The oil brake of an artificial knee stands on this foot, which also has to show how hard the brake works. Measure from the pivot axis: z up along the brake, x back, y along the pivot.

- A 10 mm pivot pin passes through along y; the bearings beside it leave 38.2 mm.
- The brake's flat underside lies at z = 19. It has a 22 mm bore in the middle and M3 threads at x = ±10, y = ±13.
- A spring of 17.5 mm outside diameter pushes down out of that bore and needs a floor at z = 7. Its chamber must breathe.
- Valve motors fill the room behind x = 13, below z = 19.
- The load is 10.4 kN of push at most, and 4.7 kN of pull when the knee straightens.
- A strain gauge of 8 x 6.5 mm, 1.2 mm thick, needs a flat place.
- 1,500 a year are required.

The spring takes up the middle, so the load has to go round it. I make that detour the measuring section: two posts, 14 mm thick, on either side of an 18 mm spring pocket, joined by its thin wall. Together they have about 350 mm2, so 10.4 kN gives 30 MPa. In aluminium that is a strain of 0.04%, three times that of steel. The M3 screws' heads stand only 0.25 mm off the posts' flat outer faces, down to z = 11. So the gauge goes below them, from z = 4 to 10.5, and is glued on once the screws are in. Only its upper 3.5 mm lies on the post itself, so its measuring grids belong there.

The piece is milled from 7075-T6 in three set-ups. A flange 5 mm thick takes four M3 screws, which share the pull at 1.2 kN each. A 2 mm pilot, 21.94 mm across, centres it in the brake's bore.

Below, the hub is 38 mm wide and leaves 2 mm of metal beside the pin and 5 mm under it. A 4 mm hole from below takes a screw that locks the pin. A 1.5 mm vent lets the spring's chamber breathe and drain. It lies wholly under the spring's end coil, whose 2.8 mm wire could shut it by itself. So the pocket's floor has a groove 1.5 mm wide and 1 mm deep, from the vent at x = 8 in to x = 4, which is 2 mm inside the coil. The groove stays 2.2 mm off the pin's hole.

The part in build123d (millimetres):

```python
"""Force sensor. The damper's foot: its load passes through two posts beside the spring's pocket, and one of them carries the gauge."""

from build123d import *

BLOCK_BOTTOM = 19
RESERVOIR_D = 22
SPRING_POCKET_D = 18
SPRING_FLOOR = 7
SENSOR_FLANGE_Z, SENSOR_HUB, SENSOR_UNDER, SENSOR_HALF, SENSOR_PILOT = 14, 7, -10, 19, 2
SENSOR_FLANGE = [(-13.5, -SENSOR_HALF, 3), (12.8, -SENSOR_HALF, 3), (12.8, SENSOR_HALF, 3), (-13.5, SENSOR_HALF, 3)]
SENSOR_SCREWS = [(x, y) for x in (-10, 10) for y in (-13, 13)]
SENSOR_HUB_R, SPRING_CUP_D, SPRING_CUP_Z, SPRING_CUP_BLEND, VENT_X, VENT_D = 5, 21, SPRING_FLOOR - 2, 5.2, 8, 1.5
VENT_GROOVE_END, VENT_GROOVE = 4, 1  # x, depth: it ends inside the spring's end coil, which covers the vent
PIVOT_PIN_D = 10
PIVOT_SCREW = (4, 5)


def outline(corners):
    """A face through corners (x, y) or (x, y, radius)."""
    with BuildSketch(mode=Mode.PRIVATE) as sketch:
        Polygon(*[corner[:2] for corner in corners], align=None)
        for x, y, radius in (corner for corner in corners if len(corner) == 3):
            fillet(sketch.vertices().sort_by_distance((x, y, 0))[0], radius)
    return sketch.sketch


def across(face, half=60):
    """A side view (x, z), drawn out to both sides."""
    return Solid.extrude(Plane.XZ.offset(-half) * face.face(), (0, -2 * half, 0))


ON_FLOOR = (Align.CENTER, Align.CENTER, Align.MIN)
HANGING = (Align.CENTER, Align.CENTER, Align.MAX)


def sensor_waist():
    """The hub from below, where it swells round the spring's pocket."""
    with BuildSketch(mode=Mode.PRIVATE) as sketch:
        Rectangle(2 * SENSOR_HUB, 2 * SENSOR_HALF)
        Circle(SPRING_CUP_D / 2)
        fillet([corner for corner in sketch.vertices() if 1 < abs(corner.Y) < SPRING_CUP_D / 2], SPRING_CUP_BLEND)
    return sketch.sketch


with BuildPart() as sensor:
    with BuildSketch(Plane.XY.offset(SENSOR_FLANGE_Z)):
        add(outline(SENSOR_FLANGE))
    extrude(amount=BLOCK_BOTTOM - SENSOR_FLANGE_Z)
    with BuildSketch(Plane.XY.offset(SPRING_CUP_Z)):
        add(sensor_waist())
    extrude(amount=SENSOR_FLANGE_Z - SPRING_CUP_Z)
    add(across(outline([(-SENSOR_HUB, SPRING_CUP_Z), (-SENSOR_HUB, SENSOR_UNDER, SENSOR_HUB_R), (SENSOR_HUB, SENSOR_UNDER, SENSOR_HUB_R), (SENSOR_HUB, SPRING_CUP_Z)]), SENSOR_HALF))
    with Locations((0, 0, BLOCK_BOTTOM)):
        Cylinder((RESERVOIR_D - 0.06) / 2, SENSOR_PILOT, align=ON_FLOOR)
    chamfer(sensor.edges().group_by(Axis.Z)[-1], 0.4)
    with Locations((0, 0, SPRING_FLOOR)):
        Cylinder(SPRING_POCKET_D / 2, BLOCK_BOTTOM, align=ON_FLOOR, mode=Mode.SUBTRACT)
    with Locations((VENT_X, 0)):
        Hole(VENT_D / 2)
    with BuildSketch(Plane.XY.offset(SPRING_FLOOR)):
        with Locations(((VENT_X + VENT_GROOVE_END) / 2, 0)):
            SlotOverall(VENT_X - VENT_GROOVE_END, VENT_D)
    extrude(amount=-VENT_GROOVE, mode=Mode.SUBTRACT)
    with BuildSketch(Plane.XZ):
        Circle(PIVOT_PIN_D / 2)
    extrude(amount=SENSOR_HALF, both=True, mode=Mode.SUBTRACT)
    Cylinder(PIVOT_SCREW[0] / 2, -SENSOR_UNDER, align=HANGING, mode=Mode.SUBTRACT)
    with Locations(*SENSOR_SCREWS):
        Hole(3.4 / 2)

result = sensor.part
```
